A baitcasting reel carries its gears on the outside of a 52 mm frame plate. The part wanted here closes them in and holds the outer bearings of spool and crank. Datum: the plate's centre and outer face, in mm (toward the front, up).

- The gears reach 6.2 mm above the plate. In front, a pinion reaches out to a radius of 24.2 mm.
- Four screws hold the plate to the frame. Their heads, 3.5 mm across and 1.3 mm high, sit on its outer face; the outermost, at (-13.19, -18.84), reaches a radius of 24.75 mm.
- Two posts at (-19.04, 12.36) and (19.04, -12.36) have shoulders 6.6 mm high, 2.75 mm ends and M2 threads for screws with 3.5 mm heads.
- The spool's bushing sits at (-3, 0) on a 4.5 mm spigot, and the crank's bearing at (11.28, 0) on a 7.5 mm spigot. Both are rolled over from inside.
- A snagged line puts about 50 N sideways on the spool's bushing.
- Rain and splashes, a bright look, 50,000 a year.

A shallow round cup in these numbers is a drawing job: 1 mm C260 brass, 52 mm across to match the plate and 7.6 mm high. That leaves 6.6 mm inside, so the rim meets the plate as the top meets the posts' shoulders. The inside radius of 25 mm clears the front pinion by 0.8 mm and the outermost of the plate's screw heads by 0.25 mm.

The heads of the cover's own screws reach out to a radius of 24.45 mm. The top therefore has to stay flat almost to its edge, and the cup is restruck to a tight 1.6 mm corner.

All four holes are pierced in the flat top. The 2.8 mm pair fits the posts' ends and so locates both bearings against the gears. Two coves are turned round the wall and leave a rib between them; about 0.6 mm of metal remains at their deepest. The cup is chromed.

CAD program (CadQuery, mm):

```python
"""Cover."""

import math

import cadquery as cq

PLATE_D = 52
SPOOL_Y = 3
POSTS_AT = [(22.7 * math.cos(math.radians(33 + a)), 22.7 * math.sin(math.radians(33 + a))) for a in (0, 180)]
DOWEL_D = 2.8  # takes the reduced ends of the posts, which locate the cover
COVER_H, COVER_T, COVER_R, RIBS, RIB_DEPTH = 7.6, 1, 1.6, (2, 4.7), 0.45
MODULE = 0.6
SHIFT = 0.3
PINION_TEETH = 10
MAIN_TEETH = 37
CRANK_Y = SPOOL_Y - MODULE * ((MAIN_TEETH + PINION_TEETH) / 2 + SHIFT)
BOSS_SPIGOT = 7.5
BUSH_SPIGOT = 4.5
SPOOL = (SPOOL_Y, 0)
CRANK = (CRANK_Y, 0)


def head_side(place):
    """Turns a place given as (toward the rear, up) into the cover's own (toward the front, up)."""
    return (-place[0], place[1])


COVER_HOLES = [(head_side(p), d) for p, d in [(SPOOL, BUSH_SPIGOT), (CRANK, BOSS_SPIGOT), *((p, DOWEL_D) for p in POSTS_AT)]]

r = PLATE_D / 2
wall = [(r - RIB_DEPTH * (dz == 0), z + dz) for z in RIBS for dz in (-1.1, 0, 1.1)]
profile = (
    cq.Sketch()
    .polygon([(0, 0), (r, 0), *wall, (r, COVER_H), (0, COVER_H), (0, 0)])
    .vertices(cq.selectors.BoxSelector((r - 1, 0.1, -1), (r + 1, COVER_H - 0.1, 1)))
    .fillet(0.8)
    .reset()
)

# the ribs are turned, not rolled
outside = (
    cq.Workplane("XZ")
    .placeSketch(profile)
    .revolve(360, (0, 0, 0), (0, 1, 0))
    .faces(">Z")
    .edges()
    .fillet(COVER_R)
)
inside = (
    cq.Workplane("XY")
    .circle(r - COVER_T)
    .extrude(COVER_H - COVER_T)
    .faces(">Z")
    .edges()
    .fillet(COVER_R - COVER_T)
)
cover = outside.cut(inside)

for place, d in COVER_HOLES:
    cover = cover.cut(cq.Workplane("XY").center(*place).circle(d / 2).extrude(2 * COVER_H))

result = cover
```
